- Carries a robot's left leg on the motor that swings it sideways.
- Datum: motor axis at its flange face, seen with the leg straight down; forward is away from the motor.
- Motor flange: 50 mm across, six M4 on a 28 circle, three 4 mm pins on a 40 circle, 14 mm pilot.
- Hip arm: a flat bar 12 thick and 44 high, centred 6 mm below the axis. Its inner face passes 17.7 mm outward at 55.6 mm forward, and from there the bar runs 45.5 mm back, drifting inward at 15°. Four M4 screws pass through it from the inner side, 9 mm from its end, 11 mm apart.
- Nylon thigh: turns on the bar's inner side about that same point, 6 mm below the axis, with a flat face 1 mm from the bar out to radius 46.5.
- Nylon stop faces on the motor's bracket, between radii 39 and 48, up to 6 mm forward of the flange: one 9° inward of straight down, one 20° above straight outward. The leg must swing 105° between them.
- Load: 34 N m about this axis, and 34 N m from the bar in its own plane.
- Two a year.

The stop faces are 119° apart and the swing is 105°, so the tooth that runs between them is 14° wide. It reaches radius 48 from a disc of radius 37, which clears the stops by 2 mm.

At the stop the motor pushes with 34 / 0.0435 = 780 N. The tooth's root is 9 mm wide and 8 mm thick, and bends at about 50 MPa. That is high for nylon and easy for 6061-T6, and the flange's pins want a precise metal seat too. So the plate is milled, in three set-ups because the bar's seat lies askew.

A lug 18 mm high stands on the disc, as wide as the bar. A rebate cut at 15° gives the bar a wall to be screwed against and a step to stand on. The bar's 34 N m loads its outer screws by 34,000 x 16.5 / 605 = 930 N, and the step shares this.

The flange screws' counterbores run through the lug, so a driver reaches all six. The tooth's root has a 3.3 mm radius.

The lug's inner side starts 6 mm outward, just behind the bar's inner face at the step, so the turning thigh keeps its 1 mm gap. From 5 mm outward it would stand 0.97 mm proud of the bar there, and leave 0.03 mm.

CAD program (build123d, mm):

```python
"""Roll plate left."""

import math
from functools import cache
from build123d import *

PITCH_AT, PITCH_SKEW = (-4.5, -39.5, -6), 15  # the pitch axis, seen from the roll axis; it turns the knee outward
CLEAR = {2.5: 2.9, 3: 3.4, 4: 4.5}  # clearance holes
SINK = {2.5: 5, 3: 6.2, 4: 7.5}  # counterbores
LEAD_IN = 0.6
FLANGE_LEAD_IN = 0.4
UNIT_PILOT_D = 14
UNIT_PIN_D = 4
UNIT_FLANGE_R = 14
UNIT_PIN_R = 20
SEAT_GRIP = 3.8
PLATE = 8
UNIT_X = 23  # flange faces, outward of the leg's middle
ROLL_FACE = 22
ROLL_HUB_R, HUB_TOOTH, TOOTH_ROOT = 37, (48, 121, 135), 3.3
HIP_LUG, HIP_LUG_HEIGHT = [(-6, -16), (-31, -16), (-31, 18), (-23, 28), (-6, 28)], 18  # its inner side stays behind the hip arm's, clear of the thigh
HIP_ARM_T = 12
HIP_ARM_END = 45.5
HIP_ARM_HOLES = [(9 - HIP_ARM_END, y) for y in (-16.5, -5.5, 5.5, 16.5)]
OUT, CUT = Mode.ADD, Mode.SUBTRACT
XY = Plane.XY
STANDING = (Align.CENTER, Align.CENTER, Align.MIN)


def sin(degrees):
    return math.sin(math.radians(degrees))


def cos(degrees):
    return math.cos(math.radians(degrees))


def circle_of(count, radius, start=0.0):
    return [(radius * cos(start + 360 * k / count), radius * sin(start + 360 * k / count)) for k in range(count)]


def within(plane, origin=(0, 0, 0), x=(1, 0, 0), z=(0, 0, 1)):
    """A plane that is given in the coordinates of another."""
    return Plane(plane.location * Plane(origin, x, z).location)


def turned_over(plane, z=0.0):
    return within(plane, (0, 0, z), z=(0, 0, -1))


FLANGE_HOLES, FLANGE_PINS = circle_of(6, UNIT_FLANGE_R, 30), circle_of(3, UNIT_PIN_R)
ROLL_FLANGE = Plane((0, ROLL_FACE, 0), (-1, 0, 0), (0, -1, 0))
PITCH_FLANGE = within(Plane(PITCH_AT, (cos(PITCH_SKEW), sin(PITCH_SKEW), 0)), (UNIT_X, 0, 0), (0, -1, 0), (1, 0, 0))
ARM_SEAT = Plane(ROLL_FLANGE.location.inverse() * PITCH_FLANGE.location)  # the pitch flange, seen from the roll plate


def outline(corners, radius=0.0):
    """A sketch through corners (x, y) or (x, y, radius)."""
    with BuildSketch() as sketch:
        points = [c[:2] for c in corners]
        area = sum(a[0] * b[1] - b[0] * a[1] for a, b in zip(points, points[1:] + points[:1]))
        Polygon(*(points if area > 0 else points[::-1]), align=None)
        for corner in corners:
            if r := (corner[2] if len(corner) > 2 else radius):
                fillet(sketch.vertices().sort_by_distance((*corner[:2], 0))[0], r)
    return sketch.sketch


def raised(plane, sketch, z0, z1, mode=OUT):
    extrude(plane.offset(min(z0, z1)) * sketch, abs(z1 - z0), dir=plane.z_dir, mode=mode)


def prism(plane, corners, z0, z1, radius=0.0, mode=OUT):
    raised(plane, outline(corners, radius), z0, z1, mode)


def block(plane, xs, ys, zs, radius=0.0, mode=OUT):
    prism(plane, [(xs[0], ys[0]), (xs[1], ys[0]), (xs[1], ys[1]), (xs[0], ys[1])], *zs, radius, mode)


def bosses(plane, spots, d, z0, z1, mode=OUT):
    with Locations(*(plane.location * Pos(x, y, min(z0, z1)) for x, y in spots)):
        Cylinder(d / 2, abs(z1 - z0), align=STANDING, mode=mode)


def holes(plane, spots, d, z0, z1):
    bosses(plane, spots, d, z0, z1, CUT)


def lead_in(plane, spots, d, z, way=1, size=LEAD_IN):
    """Chamfers the mouths of holes that open at z toward way."""
    mouth = plane.offset(z) if way > 0 else turned_over(plane, z)
    with Locations(*(mouth.location * Pos(x, way * y, -size) for x, y in spots)):
        Cone(d / 2, d / 2 + size, size, align=STANDING, mode=CUT)


def screw_holes(plane, spots, d, bottom, seat, top):
    holes(plane, spots, CLEAR[d], bottom, seat)
    holes(plane, spots, SINK[d], seat, top)


def flange_holes(thickness=PLATE, plane=XY):
    """What a plate needs to sit on a leg actuator's flange: pilot, three pins and six screws."""
    holes(plane, [(0, 0)], UNIT_PILOT_D, 0, thickness)
    holes(plane, FLANGE_PINS, UNIT_PIN_D, 0, thickness)
    screw_holes(plane, FLANGE_HOLES, 4, 0, SEAT_GRIP, thickness)
    lead_in(plane, [(0, 0)], UNIT_PILOT_D, 0, -1, FLANGE_LEAD_IN)
    lead_in(plane, FLANGE_PINS, UNIT_PIN_D, 0, -1, FLANGE_LEAD_IN)


def sector(inner, outer, start, end, radius=0.0):
    """A piece of a ring between two angles."""
    with BuildSketch() as sketch:
        Circle(outer)
        add(outline([(0, 0), *((3 * outer * cos(a), 3 * outer * sin(a)) for a in (start, end))]), mode=Mode.INTERSECT)
        Circle(inner, mode=CUT)
        if radius:
            fillet(sketch.vertices(), radius)
    return sketch.sketch


def roll_plate_outline():
    reach, start, end = HUB_TOOTH
    with BuildSketch() as sketch:
        Circle(ROLL_HUB_R)
        add(sector(ROLL_HUB_R - 6, reach, start, end, 1.5))
        fillet([v for v in sketch.vertices() if abs(math.hypot(v.X, v.Y) - ROLL_HUB_R) < 0.01 and v.Y > 1], TOOTH_ROOT)
    return sketch.sketch


@cache
def make_roll_plate_left():
    """A disc on the roll flange. The hip arm stands in the rebate of its lug, and its tooth meets the roll stop.
    z = 0 lies on the flange; x points inward, y down and z forward."""
    with BuildPart() as part:
        raised(XY, roll_plate_outline(), 0, PLATE)
        prism(XY, HIP_LUG, PLATE, PLATE + HIP_LUG_HEIGHT, 2)
        block(ARM_SEAT, (-HIP_ARM_END, 0), (-40, 40), (-20, HIP_ARM_T), mode=CUT)
        flange_holes(PLATE + HIP_LUG_HEIGHT)
        holes(ARM_SEAT, HIP_ARM_HOLES, 4, HIP_ARM_T, HIP_ARM_T + 15)
    return part.part


result = make_roll_plate_left()
```
